Inside the lower leg of a worn lifting frame, a rod must carry 600 N in stance and let the leg tube slide out by 36 mm when the knee bends. Please design that rod. Heights are from the top of the key it stands on.

The key is 10 mm high, with a vertical 10.2 mm hole. An M5 screw crosses that hole 5 mm down and must hold the rod. There is room to 14.5 mm below the key's top. Around the rod, above the key, is a 16.4 mm bore. It ends 83 mm above the key, or as little as 11 when the key is in its highest slot.

The stainless leg tube has a 13.875 mm bore. In stance its lower end is 84 mm up, or as low as 54 at the shortest setting. A 5 mm pin across the tube, parallel to the key's screw and 64 mm above that end, must keep the leg captive and stop it twisting. A rubber buffer, 12 mm across, presses on the rod's top at 193 mm and gives by 1.6 mm. The line of the 600 N passes beside the rod, up to 33 mm off at the tube's lower end, in the direction of the pin, so it bends the rod too.

It runs dry, in dust. We build 120 a year.

This is a long round part with a slot, so it is turned from 6061-T6 with the tailstock in, then milled. It is left bare, so its wear against the stainless tube, dry and in dust, is to be tested.

A 10 mm tail, 13 mm long, drops through the key and has a 5.5 mm cross hole for the screw. The shoulder above it stands on the key. The body is 15.875 mm up to 37 mm, which guides it in the bore, over 11 mm at the least, and stays below the tube's lowest position. From there the stem is 13.4 mm, nearly 0.5 mm smaller than the tube's bore.

The pin's slot is 5.3 mm wide and runs from 112.5 to 186.5 mm. Its top stops the pin after 36 mm of travel at the normal setting. At the shortest setting, with the buffer squeezed, the pin still clears the bottom by 1.4 mm, so the buffer and not the pin takes the load. The slotted section has 72 mm² left: 600 N is 8 MPa in straight push. Bending counts for more. 600 N at 33 mm is 20 N m at the tube's end, or 84 MPa in the round stem. The tube takes this over on the way to the stem's top, and 14 N m is left where the slot begins. The section modulus there is 98 mm³, so that is 143 MPa, and about 150 with the push. 6061-T6 yields at 240.

The part in build123d (millimetres):

```python
"""Shank plunger. Its shoulder stands on the key at z = 0, and the key's screw goes into its tail. In stance the buffer bears on the end of its stem."""

from build123d import *

SHANK = 350                    # the knee's sideways hinge to the ankle pivot
TUBE_D = 15.875
LADDER_TOP = 133
LADDER_SLOTS = 5
SLOT_PITCH = 18
FIRST_SLOT = 16
KEY_H = 10
KEY_Z = LADDER_TOP - FIRST_SLOT - (LADDER_SLOTS - 1) * SLOT_PITCH
SHANK_TRAVEL, STEM_SLOT_W, STEM_D, STEM_END = 36, 5.3, 13.4, 9
SHANK_SPACERS = 3
SHANK_STEP = 10
BUFFER_ROOM = 3
SHANK_PIN_D = 5
PLUNGER_TAIL_D = 10
PLUNGER_TAIL_L = 13
PLUNGER_BODY = 37
KEY_TOP, SHANK_TUBE_Z = KEY_Z + KEY_H / 2, LADDER_TOP + 1
CALF_CLAMP_Z = 152
CLEAR = {4: 4.5, 5: 5.5, 6: 6.6, 8: 9}


def bore(at, toward, d, depth, lead=0.5):
    """A hole from at along toward, with a lead-in."""
    mouth = Plane(at, z_dir=toward)
    add(Solid.make_cylinder(d / 2, depth, mouth), mode=Mode.SUBTRACT)
    if lead:
        add(Solid.make_cone(d / 2 + lead, d / 2, lead, mouth), mode=Mode.SUBTRACT)


def turned(profile):
    """A round piece from its half section, as (radius, z)."""
    with BuildPart() as piece:
        with BuildSketch(Plane.XZ):
            Polygon(*profile, align=None)
        revolve(axis=Axis.Z)
    return piece.part


SHANK_PIN_Z = SHANK - CALF_CLAMP_Z - SHANK_TUBE_Z   # the calf clamp covers the pin
STEM_TOP = SHANK_TUBE_Z + SHANK_PIN_Z - KEY_TOP + SHANK_TRAVEL + STEM_END
STEM_SLOT_L = SHANK_TRAVEL + SHANK_SPACERS * SHANK_STEP + BUFFER_ROOM + SHANK_PIN_D
STEM_SLOT_Z = STEM_TOP - STEM_END - (STEM_SLOT_L - SHANK_PIN_D) / 2

tail, body, stem = PLUNGER_TAIL_D / 2, TUBE_D / 2, STEM_D / 2
with BuildPart() as piece:
    add(turned([(0, -PLUNGER_TAIL_L), (tail - 0.8, -PLUNGER_TAIL_L), (tail, 0.8 - PLUNGER_TAIL_L), (tail, 0), (body - 0.5, 0), (body, 0.5), (body, PLUNGER_BODY),
                (stem, PLUNGER_BODY), (stem, STEM_TOP - 3), (stem - 0.8, STEM_TOP), (0, STEM_TOP)]))
    with BuildSketch(Plane.XZ):
        with Locations((0, STEM_SLOT_Z)):
            SlotOverall(STEM_SLOT_L, STEM_SLOT_W, rotation=90)
    extrude(amount=TUBE_D, both=True, mode=Mode.SUBTRACT)
    bore((0, -TUBE_D, -KEY_H / 2), (0, 1, 0), CLEAR[5], 2 * TUBE_D, lead=0)

result = piece.part
```
